A toothed belt turns a robot's tool shaft through this wheel, which is fixed to a rotary nut. The belt is AT5, 16 mm wide, and comes from a flanged 15-tooth pinion; the reduction must be 10:3 without play. Heights count from the nut's upper face. The nut is 36 mm across there, with six M4 threads 8 mm deep on a 30 mm circle, and a 16 mm shaft passes through. The belt's middle is at 6.5 mm. Screw heads on a 56 mm circle reach up to -4 mm, another pulley starts at 18 mm, and the arm is 108 mm wide inside. Peak torque is 8.5 N m at up to 333 rpm. The yearly need is 400.

A 10:3 reduction from 15 teeth means 50 teeth, 78.4 mm across, which fits the arm with the belt on. The wheel is turned from 6061 and hobbed. Its grooves match the belt's tooth at half depth, so the drive has no gap. The pinion guides the belt, so this wheel needs no flanges.

The toothed face runs from -2 to 15 mm, 0.5 mm past the belt on each side. It stays 2 mm above the screw heads and 3 mm below the next pulley.

The lowest 2 mm fit over the nut's 36 mm end and centre the wheel. A 6 mm web takes the six screws. Above it a 62 mm well saves mass and hides the screw heads. The 20 mm bore leaves 2 mm round the shaft.

CAD program (CadQuery, mm):

```python
"""Spline pulley."""

import math
import cadquery as cq

LEAD = 0.5  # lead-in chamfer
CLEAR = {3: 3.4, 4: 4.5, 5: 5.5, 8: 9}


def circle_of(pcd, count, start=0, x=0):
    turns = [math.radians(start + 360 * k / count) for k in range(count)]
    return [(x + pcd / 2 * math.cos(t), pcd / 2 * math.sin(t)) for t in turns]


SPLINE_NUT = dict(d=36, holes=circle_of(30, 6))
AT5 = dict(pitch=5, land=0.61, tooth=[(1.25, 1.2), (1.81, 0)])
HOB = dict(module=1.5, angle=20, tip_r=0.4)  # hobbed AT5 flanks are involutes, within 0.03 of the straight ones

REGISTER = 2
SPLINE_PULLEY = dict(teeth=50, top=15, seat=SPLINE_NUT["d"], bore=20, web=6, well=62, screw=4, holes=SPLINE_NUT["holes"])


def pulley_od(teeth, form=AT5):
    return teeth * form["pitch"] / math.pi - 2 * form["land"]


def on_circle(r, across):
    return r * math.cos(across / r), r * math.sin(across / r)


def involute(teeth, r):
    roll = math.acos(teeth * HOB["module"] / 2 * math.cos(math.radians(HOB["angle"])) / r)
    return math.tan(roll) - roll


def hobbed_half_width(teeth, r):
    """Half the groove at radius r; halfway down it is exactly as wide as the belt's tooth."""
    (tip, depth), (root, _) = AT5["tooth"]
    middle = (pulley_od(teeth) - depth) / 2
    return r * ((tip + root) / 2 / middle + involute(teeth, r) - involute(teeth, middle))


def toothed_outline(teeth):
    rim = pulley_od(teeth) / 2
    floor = rim - AT5["tooth"][0][1]
    flank = [on_circle(r, hobbed_half_width(teeth, r)) for r in (floor, (floor + rim) / 2, rim + HOB["tip_r"])]
    other = [(x, -y) for x, y in flank]
    groove = (
        cq.Workplane("XY")
        .moveTo(*flank[2])
        .threePointArc(flank[1], flank[0])
        .threePointArc((floor, 0), other[0])
        .threePointArc(other[1], other[2])
        .close()
        .val()
    )
    return (
        cq.Sketch()
        .circle(rim)
        .parray(0, 0, 360, teeth)
        .face(groove, mode="s")
        .reset()
        .vertices()
        .filter(lambda v: math.hypot(v.X, v.Y) > rim - 0.01)
        .fillet(HOB["tip_r"])
        .reset()
    )


def pulley_inside(p):
    """The hollow about z, from (diameter, z) corners."""
    low = -REGISTER
    inside = [
        (p["seat"] + 2 * LEAD, low),
        (p["seat"], low + LEAD),
        (p["seat"], 0),
        (p["bore"], 0),
        (p["bore"], p["web"]),
        (p["well"], p["web"]),
        (p["well"], p["top"]),
    ]
    points = [(0, low)] + inside + [(0, p["top"])]
    return (
        cq.Workplane("XZ")
        .polyline([(d / 2, z) for d, z in points])
        .close()
        .revolve(360, (0, 0), (0, 1))
    )


p = SPLINE_PULLEY

screw_holes = cq.Workplane("XY").pushPoints(p["holes"]).circle(CLEAR[p["screw"]] / 2).extrude(p["web"])

pulley = (
    cq.Workplane("XY", origin=(0, 0, -REGISTER))
    .placeSketch(toothed_outline(p["teeth"]))
    .extrude(p["top"] + REGISTER)
    .cut(pulley_inside(p))
    .cut(screw_holes)
)

result = pulley
```
